The upper body and trays of a restaurant robot hang on one upright column, 40 mm wide and 80 fore and aft, that stands on a 6 mm deck; a gusset on each side must keep it from tipping forward under about 90 N m of trays, load and braking. From the middle of the column's foot, the deck has M8 bolt holes at 50 mm to each side and 50 ahead and behind. The column's side faces have slots for M8 nuts, 20 mm ahead and behind, and are free up to 184 mm above the deck. Connectors 40 mm across stand on the deck 85 mm ahead and behind. We need 400 gussets a year, for an interior where spilt drink can run over the deck.

Two screws up into the column's foot would stand only 40 mm apart. The gusset spreads the hold to bolts 100 mm apart. If the pair took the whole moment, each gusset would carry 45 N m, and each deck bolt 45 / 0.1 = 450 N.

It is an angle of 3 mm steel with one bend, laser-cut, so 400 a year need no tool. It is zinc-plated after bending, against rust from spilt drink. The foot is 45 mm wide, with its holes 30 mm from the column. The upright is 130 mm high and takes two M8 screws into the slots at 105 mm, so that it grips the column well above its foot.

Both flanges are 150 mm long at the deck, which puts 25 mm of metal beyond each bolt and still passes the connectors by about 2 mm. Above 25 mm the upright tapers to 76 mm, just inside the column's 80 mm face.

CAD program (CadQuery, mm):

```python
"""Column gusset. x = 0 lies on the column."""

import cadquery as cq

SIDES = (1, -1)
CLEAR = {3: 3.4, 4: 4.5, 5: 5.5, 6: 6.6, 8: 9}
BEND_R = {1.5: 2, 2: 2, 3: 4, 4: 5, 5: 6, 6: 7}  # inside radius for each sheet
TOP_Z = 600
TOP_T = 6
DECK_TOP = TOP_Z + TOP_T
COLUMN = (40, 80)
COLUMN_Y = 40
SLOTS_Y = (COLUMN_Y - 20, COLUMN_Y + 20)
GUSSET, GUSSET_BOLTS, GUSSET_Z = (150, 130, 45, 3), 50, DECK_TOP + 105  # length, height, foot, thickness; 4 x M8 on a 100 square

length, height, foot, t = GUSSET

outline = (
    cq.Workplane("YZ")
    .polyline([
        (length / 2, 0),
        (length / 2, 25),
        (COLUMN[1] / 2 - 2, height),
        (-(COLUMN[1] / 2 - 2), height),
        (-length / 2, 25),
        (-length / 2, 0),
    ])
    .close()
    .extrude(foot)
)
foot_holes = (
    cq.Workplane("XY")
    .pushPoints([(GUSSET_BOLTS - COLUMN[0] / 2, s * GUSSET_BOLTS) for s in SIDES])
    .circle(CLEAR[8] / 2)
    .extrude(t)
)
column_holes = (
    cq.Workplane("YZ")
    .pushPoints([(y - COLUMN_Y, GUSSET_Z - DECK_TOP) for y in SLOTS_Y])
    .circle(CLEAR[8] / 2)
    .extrude(t)
)

gusset = (
    cq.Workplane("XZ", origin=(0, length / 2, 0))
    .polyline([(0, 0), (foot, 0), (foot, t), (t, t), (t, height), (0, height)])
    .close()
    .extrude(length)
    .edges(cq.selectors.NearestToPointSelector((t, 0, t)))
    .fillet(BEND_R[t])
    .edges(cq.selectors.NearestToPointSelector((0, 0, 0)))
    .fillet(BEND_R[t] + t)
    .intersect(outline)
    .cut(foot_holes)
    .cut(column_holes)
)

result = gusset
```
